Air entering a drone's lifting fan first meets the blunt end of the motor's hub. A fairing has to lead it smoothly round. The datum is the hub's flat top.

- The hub is 180 mm in diameter and doesn't turn.
- Three M5 threads enter its side, evenly spaced, 11 mm below the top.
- Ten round struts leave the hub further down; their upper sides are 25 mm below the top. The fairing must not rest on them.
- No screw head may stand in the airflow.
- The fairing must come off with a hand tool, and a loose one would fall into the fan.
- Air loads and rain only.
- Eight a year, so no mould.

Eight pieces a year don't pay for a mould, and a hollow bullet shape would be slow to machine. I print it in PA12 powder, which needs no supports inside the shell.

The fairing is a rounded bullet that rises 217 mm above the hub, with a wall of 2.5 mm. Its foot is a thick ring that slips 21 mm over the hub, with 0.3 mm of room all round. That leaves 4 mm to the struts.

The ring is about 12 mm thick at the foot because it has to hide the screws. Each M5 head sits in a 10 mm recess, with 4.7 mm of nylon under it to clamp on. The screws enter from the side, so the cone can't lift off while they are in, and any one of them still holds it. They need thread-locker, since a lost screw would go through the fan.

CAD program (FreeCAD, mm):

```python
"""Nose cone. z points up, and the hub's flat top lies at z = 245."""

import math
import FreeCAD as App
import Part
from FreeCAD import Vector


def around(count, r, z=0, first=0):
    """Points on a circle about z."""
    return [Vector(r * math.cos(a), r * math.sin(a), z) for a in (math.radians(first + 360 * k / count) for k in range(count))]


def radial(count, r, z, first):
    """Places and directions of holes that run in toward z."""
    return [(at, Vector(-at.x / r, -at.y / r, 0)) for at in around(count, r, z, first)]


CLEAR = {3: 3.4, 4: 4.5, 5: 5.5, 6: 6.6, 8: 9, 10: 11, 12: 13, 16: 17, 20: 21}          # ISO 273
HUB_D, HUB_TOP = 180, 245
CONE_TAPS = radial(3, HUB_D / 2, HUB_TOP - 11, 0)
CONE_WALL, CONE_FOOT, CONE_R, CONE_TIP = 2.5, 224, 102, 462


def fair(corners, passes=3):
    """Cuts the corners of a control polygon until it is a fair curve; both ends stay."""
    for _ in range(passes):
        cuts = [a + (b - a) * f for a, b in zip(corners, corners[1:]) for f in (0.25, 0.75)]
        corners = [corners[0], *cuts[1:-1], corners[-1]]
    return corners


def face_of(corners):
    return Part.Face(Part.makePolygon([*corners, corners[0]]))


def ogive(r, foot, tip):
    """Half of a bullet with a round point."""
    rise = tip - foot
    return [Vector(r, 0, foot), Vector(r * 1.12, 0, foot + 0.3 * rise), Vector(r * 0.72, 0, foot + 0.78 * rise), Vector(r * 0.3, 0, tip), Vector(0, 0, tip)]


def bullet(wall, foot):
    """The solid ogive, set in by the wall and cut off flat at its first point above the foot."""
    line = [p for p in fair(ogive(CONE_R - wall, CONE_FOOT, CONE_TIP - wall)) if p.z >= foot]
    return face_of([Vector(0, 0, line[0].z), *line]).revolve(Vector(0, 0, 0), Vector(0, 0, 1), 360)


cone = bullet(0, CONE_FOOT).cut(bullet(CONE_WALL, HUB_TOP + 3))
cone = cone.cut(Part.makeCylinder(HUB_D / 2 + 0.3, HUB_TOP - CONE_FOOT, Vector(0, 0, CONE_FOOT)))
cone = cone.cut(Part.makeCylinder(HUB_D / 2 - 4, HUB_TOP - CONE_FOOT + 16, Vector(0, 0, CONE_FOOT)))
for at, way in CONE_TAPS:
    for d, start in ((CLEAR[5], 15), (10, 25)):
        cone = cone.cut(Part.makeCylinder(d / 2, 20, at - way * start, way))

result = cone
Part.show(result)
```
